- Sets the distance between a rail wheel and its axle bearing, and turns with them.
- Datum: the outer face of the bearing's inner ring, which is 65 across and chamfered to 58 at its bore. The wheel's hub face lies 18 mm further out.
- The axle between them measures 54.96. The part is slid on by hand.
- A fixed cap with a bore of 65 surrounds it up to 5 mm from the datum. They must not touch, but scale should find little room between them.
- Axial load: up to 7 kN from the wheel's flange.
- Four per car, at 12 cars a year.

Only a plain ring is needed, 18 long. The bore of 55.2 slides over the axle with 0.24 of play.

The outside is 64. It stays within the inner ring's face, so it can't rub on the bearing's seal, and it leaves a gap of 0.5 to the cap, narrow enough to keep coarse scale out. On the bearing's side the faces touch only from 58 to 63, and at 7 kN they carry about 15 MPa there, so strength doesn't decide anything.

C45 tube is turned, parted off and faced to length, since the length places the wheel. All four edges are chamfered by 0.5 so that no burr holds the faces apart. Blackening adds no thickness that matters.

The model, in FreeCAD:

```python
"""Spacer."""

import FreeCAD as App
import Part
from FreeCAD import Vector

SIDE_IN = 160
JOURNAL_D = 55
BEARING_W = 31
SHOULDER_D = 64
BEARING_Y = SIDE_IN
WHEEL_FLANGE_T = 12
HUB_L = 16
RAIL_GAUGE, FLANGE_PLAY = 478, 2  # the wheels measure 474 over their flanges, and run between flat rails 40 wide
WHEEL_Y = RAIL_GAUGE / 2 - FLANGE_PLAY - WHEEL_FLANGE_T - HUB_L
SPACER_L = WHEEL_Y - BEARING_Y - BEARING_W


def band(bore, outside, z, width):
    """Plain ring."""
    base = Vector(0, 0, z)
    return Part.makeCylinder(outside / 2, width, base).cut(Part.makeCylinder(bore / 2, width, base))


spacer = band(JOURNAL_D + 0.2, SHOULDER_D, 0, SPACER_L)
spacer = spacer.makeChamfer(0.5, [e for e in spacer.Edges if isinstance(e.Curve, Part.Circle)])

result = spacer
Part.show(result)
```
